Packs on a roller track are steered by a side rail that must move in and out for other pack widths. It hangs on two square arms, 30 × 30 outside and 330 long. You design the holder in which one arm slides and is clamped; 40 a year.

Measure from the middle of the post that carries the holder, positive toward the packs. The post is 10 thick and 55 wide, its top 860 above the floor; the holder stands on it. The rollers' tops are at 795. With the rail set for today's packs, the arm reaches from −198 to +132, where a plate on its end begins. The rail should move about 40 out and 70 in.

A 50 kg pack pushes along the arm with up to 250 N. Operators clamp and release it from above.

A square arm that slides and doesn't turn wants a square tube round it. Standard 40 × 40 × 4 tube in S235 has a 32 mm inside, so the 30 mm arm slides with 1 mm of play per side, less the paint. It is sawn to length, drilled and welded to its post.

At 180 long, it ends 90 to each side of the post. The arm's end plate, at 132, can then move out by 42 before it touches.

Two 10.5 mm holes in the top wall, under welded nuts, let M8 screws press the arm onto the floor of the tube. That takes up the play and holds the 250 N by friction. They lie at −70 and +20, 90 apart, so the arm can't rock. The arm's tail, at −198, can move in by 128 before it leaves the rear screw, well over the 70 that is asked.

The nuts set the size of the two holes: a weld nut M8 to DIN 929 has a centring collar of 10.5. The usual 9 mm clearance hole for M8 would be 1.5 mm too small for it, and the nut wouldn't lie flat on the tube.

CAD program (CadQuery, mm):

```python
"""Guide sleeve."""

import cadquery as cq

WELD_NUT_D = 10.5  # the hole that takes the collar of a weld nut M8, DIN 929

SLEEVE_L = 180
SLEEVE = (40, 40, 4)
SLEEVE_SCREWS = [(0, -70), (0, 20)]


def box_tube(half_length, w, h, wall):
    """Square or oblong tube along y."""
    outer = cq.Workplane("XZ").rect(w, h).extrude(half_length, both=True).edges("|Y").fillet(2 * wall)
    inner = (
        cq.Workplane("XZ")
        .rect(w - 2 * wall, h - 2 * wall)
        .extrude(half_length, both=True)
        .edges("|Y")
        .fillet(wall)
    )
    return outer.cut(inner)


def make_guide_sleeve():
    screw_holes = cq.Workplane("XY").pushPoints(SLEEVE_SCREWS).circle(WELD_NUT_D / 2).extrude(SLEEVE[1] / 2)
    return box_tube(SLEEVE_L / 2, *SLEEVE).cut(screw_holes)


result = make_guide_sleeve()
```
